- Closes the bearing bore of a drone's rotor motor. In the lower motors it also holds a fixed tube, which passes through the turning shaft and carries spray gear or an aerial.
- Datum: the motor's mounting face, z = 0, positive into the motor.
- Motor side: bore 37, flat face out to 52 across, three M3 threads on a 44.4 circle.
- Turning parts: shaft end at z = 0.7, reaching 25 across; a circlip from z = 2.8, reaching 33.3 across.
- Tube: end 18.8 outside, 16.65 inside, reaching down to z = −14. Hose and wires run through it.
- Cables leave the motor outside a radius of 26.5.
- Load from the tube: 3.5 N·m sideways in a hard landing. It must not turn or creep out.
- Damp, chemical mist. 240,000 a year, half of them with a tube.

One casting for all eight motors is cheaper than two kinds, so every cover gets the tube's neck. It is die cast in A380, and only the seat is turned.

- The flange is 51 mm across and 5 thick, inside the cables' radius, with three holes for M3.
- A lip 36.7 mm across and 2 high centres it in the 37 mm bore. It ends 0.8 mm short of the circlip.
- The neck reaches to z = −16 with a wall of about 3 mm. Its seat is bored to 18.76 mm, which gives the tube a press fit of 0.04.
- At the bottom a 2 mm ledge stops the tube. Its opening is as wide as the tube's bore, so hose and wires pass.
- A press fit alone may creep under vibration. Two M3 threads at z = −9.5 take set screws, whose ends stand in holes of the tube.

The model, in CadQuery:

```python
"""Bearing cover."""

import cadquery as cq

SUPPORT_START = -14
SUPPORT_SPIGOT = 18.8

STOCK = 0.5  # left on a casting's machined faces
COVER_FLANGE = 5
SUPPORT_SEAT = SUPPORT_SPIGOT - 0.04

r = SUPPORT_SPIGOT / 2
profile = [
    (8.3, SUPPORT_START - 2),
    (12.4, SUPPORT_START - 2),
    (12.8, -COVER_FLANGE),
    (25.3, -COVER_FLANGE),
    (25.5, 0),
    (18.35, 0),
    (18.2, 2),
    (16.5, 2),
    (16.3, 0),
    (r - 0.3, 0),
    (r - 0.8, SUPPORT_START + STOCK),
    (8.4, SUPPORT_START + STOCK),
]
part = (
    cq.Workplane("XZ")
    .polyline(profile)
    .close()
    .revolve(360, (0, 0), (0, 1))
    .edges()
    .filter(lambda e: e.geomType() == "CIRCLE" and abs(e.radius() - 12.8) < 0.01)
    .fillet(1.5)
)

cover_screws = (
    cq.Workplane("XY", origin=(0, 0, -COVER_FLANGE))
    .polarArray(22.2, 0, 360, 3)
    .circle(3.7 / 2)
    .extrude(COVER_FLANGE, taper=2)
)
seat = cq.Workplane("XY").circle(SUPPORT_SEAT / 2).extrude(SUPPORT_START)
# their ends stand in holes of the support tube
set_screws = cq.Workplane("XZ", origin=(0, 0, -9.5)).circle(3 / 2).extrude(13.7, both=True)

result = part.cut(cover_screws).cut(seat).cut(set_screws)
```
